Inside a rover's closed sensor box, computer and electronics weighing 2.3 kg must go in and out as one unit; 200 a year. In mm aft of mid-wheelbase and to the right of the centre plane, the box floor spans −425 to 63 and ±174, and has M4 supports standing 8 mm above it at (−285,±55), (−118,±55) and (31,0); its own M6 hold-down screws at (−226,±115) and (50,±115) must stay reachable. The opening under the box's roof, the only way in, spans −298 to 100 and ±135. Units with M4 screws sit at (−42,±109), (−347,96), (−243,96), (−245,7), (−245,−63), (−337,−102), (−263,−102), (−205,108), (−147,108), (−225,24), (−225,70), (−210,−112) and (−146,−112), a circuit board has M3 screws at (−348,±35) and (−288,±35), and bumps reach three times gravity.

Everything is mounted on the bench and lowered in together, so the tray has to be one plate that takes threads from above. I cut it by laser from 3 mm 5052-H32 and leave it bare. It weighs 394 × 264 × 3 mm × 2.68 g/cm³ = 0.84 kg. It passes the 398 × 270 mm opening with 2 mm to spare at each end and 3 mm at each side. Lowered 59 mm aft of its place, it slides forward and then settles on the supports.

The load is small, (2.3 + 0.84) × 3 × 9.81 = 92 N in a bump with the tray's own weight, and five supports spread it. A flat sheet will do, with no folded edges to get in the way of plugs.

Fourteen 5.4 mm holes take pressed-in M4 nuts from below. Each unit can then be changed from above, with the tray in place. The foremost screws, at −337 to −348, lie up to 50 mm ahead of the opening and need a short angled key. Four 4.2 mm holes take standoffs for the circuit board, and five 4.5 mm holes take the tray's own screws.

Two 14 mm holes lie over the front hold-down screws. The rear edge stops at 39 mm, short of the screws at 50. So the box can be unbolted without emptying it.

CAD program (FreeCAD, mm):

```python
"""Equipment tray. x runs aft from mid-wheelbase and y to the right from the centre plane; z = 0 is the tray's top face, 11 mm above the box floor."""

import FreeCAD as App
import Part
from FreeCAD import Vector

Z = Vector(0, 0, 1)
CLEAR = {3: 3.4, 4: 4.5, 5: 5.5, 6: 6.6, 8: 9, 16: 16.4, 20: 20.5}
CLINCH = {3: (4.2, 6.3, 1.5), 4: (5.4, 7.9, 2)}  # shank, body, height
STANDOFF = {3: 4.2, 4: 7.1}
HEAVY_T = 6
RAIL_Y = 115
BOX_SCREWS = [(x, y) for x in (-226, 50) for y in (-RAIL_Y, RAIL_Y)]
TRAY_FRONT, TRAY_REAR, TRAY_Y, TRAY_T = -355, 39, 132, 3
TRAY_SCREWS = [(x, y) for x in (-285, -118) for y in (-55, 55)] + [(31, 0)]
BOX_BOARD = ((-318, 0), (70, 80), (60, 70))
UNITS = {
    "Computer": ((-42, 0), 180, (129, 204, 68)),
    "Router": ((-295, 96), 90, (70, 90, 30)),
    "Lidar interface": ((-245, -28), 0, (44, 56, 26)),
    "Converter": ((-300, -102), 90, (54, 60, 30)),
    "Satellite receiver": ((-176, 108), 90, (44, 44, 18)),
    "Inertial unit": ((-225, 47), 0, (32, 32, 15)),
    "CAN adapter": ((-178, -112), 90, (34, 50, 18)),
}
EAR = 7


def span(size, middle=0):
    return middle - size / 2, middle + size / 2


def pierce(shape, d, points):
    """Holes through the sheet that the points lie on."""
    return shape.cut([Part.makeCylinder(d / 2, 2 * HEAVY_T, Vector(x, y, -HEAVY_T)) for x, y in points])


def board_screws(board):
    (x, y), _, (along, across) = board
    return [(u, v) for u in span(along, x) for v in span(across, y)]


def unit_place(name):
    (x, y), turn, _ = UNITS[name]
    return App.Placement(Vector(x, y, 0), App.Rotation(Z, turn))


def unit_screws(name):
    return [unit_place(name).multVec(Vector(0, y, 0)) for y in span(UNITS[name][2][1] + 2 * EAR)]


tray = Part.makeBox(TRAY_REAR - TRAY_FRONT, 2 * TRAY_Y, TRAY_T, Vector(TRAY_FRONT, -TRAY_Y, -TRAY_T))
tray = tray.makeFillet(6, [e for e in tray.Edges if abs(e.Length - TRAY_T) < 1e-6])
tray = pierce(tray, CLEAR[4], TRAY_SCREWS)
tray = pierce(tray, STANDOFF[3], board_screws(BOX_BOARD))
tray = pierce(tray, 14, [(x, y) for x, y in BOX_SCREWS if x < TRAY_REAR])
tray = pierce(tray, CLINCH[4][0], [(p.x, p.y) for name in UNITS for p in unit_screws(name)])

result = tray
Part.show(result)
```
